The dust box of a robot cleaner has a port in its rear wall, through which a dock sucks it empty. The port is 26 mm wide and 16 high, in a wall that curves at about 171.7 mm radius round the robot's middle and leans in by 0.55 degrees toward the floor. It begins 23 mm to the left of the robot's middle and 25 mm above the floor. A flap outside must close it while the robot works with up to 2,700 Pa of suction in the box, and swing out by some 40 degrees, by itself, when the dock draws on it. It lies in a recess 32 mm wide and 2.3 deep, which reaches from 3 mm below the port to 7 mm above it. Port and recess are cut straight from the rear. Dust and fluff pass at every emptying. One per robot, 150,000 a year.

The pressures can do all the work. The robot's suction presses an outside flap on to the wall with 2,700 Pa x 26 x 16 mm, about 1.1 N, and the dock's suction pulls it the other way. So it needs neither spring nor hinge pin, and there is nothing for fluff to jam.

I press it from EPDM, 1.2 mm thick: thin enough to bend along its top edge, and well below the recess's rim. It is moulded to the wall's curve, because a flat sheet would tend to spring open at the sides.

It measures 30.5 x 25 mm. Where it seals, that laps the port by 2.5 mm at the bottom and at the side toward the robot's middle, and by 2 mm at the other side; at the top, where it is bonded, it laps by 6.5 mm. While it is shut it keeps 0.5 mm from the recess, but 1 mm on the side away from the robot's middle. There 0.5 mm would be too little: the flap swings square to the wall, 12 degrees off the recess's sides, and over the 2.4 mm or so to the rim it shifts outward by 2.4 x sin 12° = 0.5 mm. That would use up the whole gap, and the flap could catch there on the way back. With 1 mm it still clears the rim by 0.5 mm.

The model, in build123d:

```python
"""Emptying flap. Bonded along its top. The robot's suction holds it shut; the dock's pulls it open.
Drawn in its place: the origin is on the floor under the robot's middle, +x is the robot's left, +y its rear, +z up."""

import math
from build123d import *

DRAFT = 0.6  # the helpers' default; the flap's edges have none
BOX_R = 172
BOX_RIM = 68.7
PORT_X = (23, 49)
PORT_Z = (25, 41)


def polygon(points, r=0):
    face = Face(Wire.make_polygon([(x, y, 0) for x, y in points]))
    return face.fillet_2d(r, face.vertices()) if r else face


def rect(x0, x1, y0, y1, r=0):
    (x0, x1), (y0, y1) = sorted((x0, x1)), sorted((y0, y1))
    return polygon([(x0, y0), (x1, y0), (x1, y1), (x0, y1)], r)


def outline(points):
    """A closed outline of straight lines; a point in a list of its own is the middle of an arc, and a third number is a corner's radius."""
    corners = [p for p in points if len(p) == 3]
    edges, points = [], [p[:2] for p in (*points, points[0])]
    for k, (a, b) in enumerate(zip(points, points[1:])):
        if isinstance(b, list):
            edges.append(Edge.make_three_point_arc(a, b[0], points[k + 2]))
        elif not isinstance(a, list):
            edges.append(Edge.make_line(a, b))
    face = Face(Wire(edges))
    for x, y, r in corners:
        face = face.fillet_2d(r, [face.vertices().sort_by_distance((x, y, 0))[0]])
    return face


def prism(sketch, z0, z1, draft=DRAFT, on=Plane.XY, r=0):
    """The sketch at z0 of the plane, extruded to z1 and narrowing on the way; r rounds the edges of that end."""
    way = math.copysign(1, z1 - z0)
    solid = Solid.extrude(sketch.face().translate((0, 0, z0)), (0, 0, z1 - z0))
    if draft:
        walls = [f for f in solid.faces() if abs(f.normal_at().Z) < 0.5]
        solid = solid.draft(walls, Plane((0, 0, z0), z_dir=(0, 0, way)), draft)
    if r:
        solid = solid.fillet(r, at_level(solid, z1))
    return solid.transform_shape(on.reverse_transform)


def at_level(shape, z):
    """Its edges that lie flat at that height."""
    return shape.edges().filter_by(lambda edge: all(abs((edge @ t).Z - z) < 1e-4 for t in (0, 0.4, 1)))


def pad(sketches, z0, z1, draft=DRAFT, on=Plane.XY, mode=Mode.ADD, r=0):
    add([prism(s, z0, z1, draft, on, r) for s in (sketches if isinstance(sketches, list) else [sketches])], mode=mode)


def lathe(profile, at=(0, 0), start=0, end=360):
    """The (r, z) profile revolved about the upright through a point."""
    return Solid.revolve(outline(profile).rotate(Axis.X, 90), end - start, Axis.Z).rotate(Axis.Z, start).translate((*at, 0))


def spin(profile, places=((0, 0),), start=0, end=360, mode=Mode.ADD):
    add([lathe(profile, at, start, end) for at in places], mode=mode)


def lean(height, angle=DRAFT):
    return height * math.tan(math.radians(angle))


REARWARD = Plane((0, 0, 0), (-1, 0, 0), (0, 1, 0))  # normal +y; -x, z


def box_skin(z):
    return BOX_R - lean(BOX_RIM - z, 0.55)


with BuildPart() as flap:
    spin([(box_skin(20), 20), (box_skin(20) + 1.2, 20), (box_skin(50) + 1.2, 50), (box_skin(50), 50)], start=65, end=88)
    pad(rect(2.5 - PORT_X[0], -2 - PORT_X[1], PORT_Z[0] - 2.5, PORT_Z[1] + 6.5, 3.5), 159, 180, 0, REARWARD, Mode.INTERSECT)  # laps less on the outer side, toward which it shifts as it swings

result = flap.part
```
